An electric actuator stands on two feet under its round body tube. 6,000 feet are needed a year, all alike.

- The tube is 54.96 mm across, its axis 41 mm above the base.
- Two M8 bolts hold each foot to the base, 96 mm apart across the tube. The bolt row lies 13 mm from the end face of a housing.
- That housing is a 60 mm barrel round the tube. It pushes endwise on the foot with up to 873 N; friction on the tube must not be relied on. One foot meets its housing with its front face, the other with its rear face.
- A strap over the tube is pulled down by two M4 screws, 71 mm apart. Its ears end 44.5 mm above the base and must not touch the foot.
- Width available: 130 mm.
- Indoors, in view.

The bolt row makes the foot 26 mm long with its holes in the middle, so either end can bear on a housing. The thrust tips the foot: 873 N x 41 mm over 13 mm asks 2,750 N from two M8 bolts, well within their clamping force.

Two upright walls carry the thrust down to a 6 mm sole. At their roots the bending is about 30 MPa, which A380 takes easily. At 6,000 a year die casting gives walls, heads and ribs in one shot, drawn along the tube with 1 degree of draft. The sole, the saddle and the tops are milled, because draft would tilt the actuator.

The tube rests on two narrow ribs, so little metal is cut and the tube sits without rocking. The walls end in heads 8.5 mm thick, tapped M4 right through. Their tops, at 44 mm, stay 0.5 mm under the strap. The sole is 116 mm wide, with 9 mm holes.

The model, in build123d:

```python
"""Foot."""

import math
from build123d import *

AXIS_H = 41
SLIP = 0.04  # the tube measures this much less than TUBE_D
DRAFT = 1
TUBE_D = 55
FOOT_W, FOOT_L, FOOT_T = 116, 26, 6
FOOT_PITCH, FOOT_HOLE_D = 96, 9  # M8 bolts
FOOT_WALL_Y, FOOT_HEAD_Y, FOOT_HEAD_H, FOOT_TOP, FOOT_R = 32.5, 42, 8.5, AXIS_H + 3, 1
FOOT_RIB_Y, FOOT_RIB_W, FOOT_PLAY, FOOT_STOCK = 6, 4, 0.1, 0.7  # saddle ribs, and stock on the milled faces
BAND_SCREW, BAND_SCREW_Y = 4, 35.5


def foot_casting():
    """Sole, two walls with heads for the band's screws, and two saddle ribs. Y = 0 is the floor."""
    wall, under, top = TUBE_D / 2 + FOOT_PLAY, FOOT_TOP - FOOT_HEAD_H, FOOT_TOP + FOOT_STOCK
    half = [(FOOT_W / 2, -FOOT_STOCK), (FOOT_W / 2, FOOT_T), (FOOT_WALL_Y, FOOT_T), (FOOT_WALL_Y, under), (FOOT_HEAD_Y, under),
            (FOOT_HEAD_Y, top), (wall, top), (wall, FOOT_T)]
    saddle = AXIS_H - math.sqrt((TUBE_D / 2) ** 2 - (FOOT_RIB_Y + FOOT_RIB_W / 2) ** 2)
    with BuildPart() as casting:
        with BuildSketch(Plane.XY.offset(FOOT_L)) as profile:
            Polygon(*half, *[(-x, y) for x, y in half[::-1]], align=None)
            with GridLocations(2 * FOOT_RIB_Y, 0, 2, 1):
                Rectangle(FOOT_RIB_W, saddle + FOOT_STOCK, align=(Align.CENTER, Align.MIN))
            fillet(profile.vertices(), FOOT_R)
        extrude(amount=-FOOT_L, taper=DRAFT)
    return casting.part


with BuildPart() as foot:
    add(foot_casting())
    Box(FOOT_W + 1, FOOT_TOP, FOOT_L, align=(Align.CENTER, Align.MIN, Align.MIN), mode=Mode.INTERSECT)
    with Locations((0, AXIS_H, FOOT_L)):
        Hole((TUBE_D - SLIP) / 2)
    with Locations(Pos(0, FOOT_T + 1, FOOT_L / 2) * Rot(-90, 0, 0)), GridLocations(FOOT_PITCH, 0, 2, 1):
        Hole(FOOT_HOLE_D / 2, FOOT_T + 1)
    with Locations(Pos(0, FOOT_TOP, FOOT_L / 2) * Rot(-90, 0, 0)), GridLocations(2 * BAND_SCREW_Y, 0, 2, 1):
        Hole(BAND_SCREW / 2, FOOT_HEAD_H)

result = foot.part
```
